- Recovery point at the tail of a robot that may weigh 1,100 kg with its load. A broken-down machine is pulled out by it.
- Takes a shackle with a 25 mm pin.
- Datum: the lower rear corner of the frame, seen from the side. A sill 30 mm high runs forward from it, and an upright 30 mm deep stands on the sill's end. Their outer faces are flush and free for welding.
- Nothing may hang below the sill. A cover stands 4 mm proud of the frame's rear face.
- Worst pull, up a 35 degree bank through mud on one eye alone: 7.5 kN, up to 30 degrees sideways.
- Mud and water; painted with the frame.
- 120 a year.

The sideways share of the pull decides the thickness. Half of 7.5 kN, acting at the far rim of the hole 46 mm behind the frame, bends the plate with 172 N m. A section 62 high and 10 thick takes that at 167 MPa, well inside S355. Straight pull is mild: 16 mm of steel on each side of the hole makes 23 MPa.

The hole is 30 mm, so a 25 mm pin goes in even when muddy. It starts 16 mm behind the frame.

The plate laps 82 mm of the sill and about 40 of the upright, with a sloping edge between them, so it also braces the corner that it pulls on. It stays 9 mm above the sill's underside. One flat laser-cut blank fits either side of the machine, and tumbling takes the edge off for hands. To a loaded sling that edge is still sharp, so a sling goes on the shackle, never through the hole.

CAD program (FreeCAD, mm):

```python
"""Tow eye. It laps the sill and the upright, and braces their corner.

X runs rearward and Y up, in the machine's coordinates: the frame's lower rear corner is at (715, 280).
"""

import FreeCAD as App
import Part
from FreeCAD import Vector

SILL_Z = 280
NOSE_Y = -625
MID_Y = 45
RAIL_H = 30
FLOOR_Z = SILL_Z + RAIL_H
TAIL_Y = 2 * MID_Y  # the tail's places are this less the nose's
TOW_EYE, TOW_D, TOW_R, TOW_T = (TAIL_Y - NOSE_Y + 31, 320), 30, 31, 10  # two at the tail

(y, z), upright = TOW_EYE, TAIL_Y - NOSE_Y - RAIL_H + 8
outline = [
    Vector(upright - 60, z - TOW_R, 0),
    Vector(y + TOW_R, z - TOW_R, 0),
    Vector(y + TOW_R, z + TOW_R, 0),
    Vector(upright, z + TOW_R, 0),
    Vector(upright - 60, FLOOR_Z - 9, 0),
]
blank = Part.Face(Part.makePolygon(outline + outline[:1])).extrude(Vector(0, 0, TOW_T))

# the two upright edges at the eye's end
corners = [e for e in blank.Edges
           if abs(e.CenterOfMass.x - (y + TOW_R)) < 0.01 and abs(e.CenterOfMass.z - TOW_T / 2) < 0.01]
blank = blank.makeFillet(TOW_R - 1, corners)

result = blank.cut(Part.makeCylinder(TOW_D / 2, TOW_T, Vector(y, z, 0)))
Part.show(result)
```
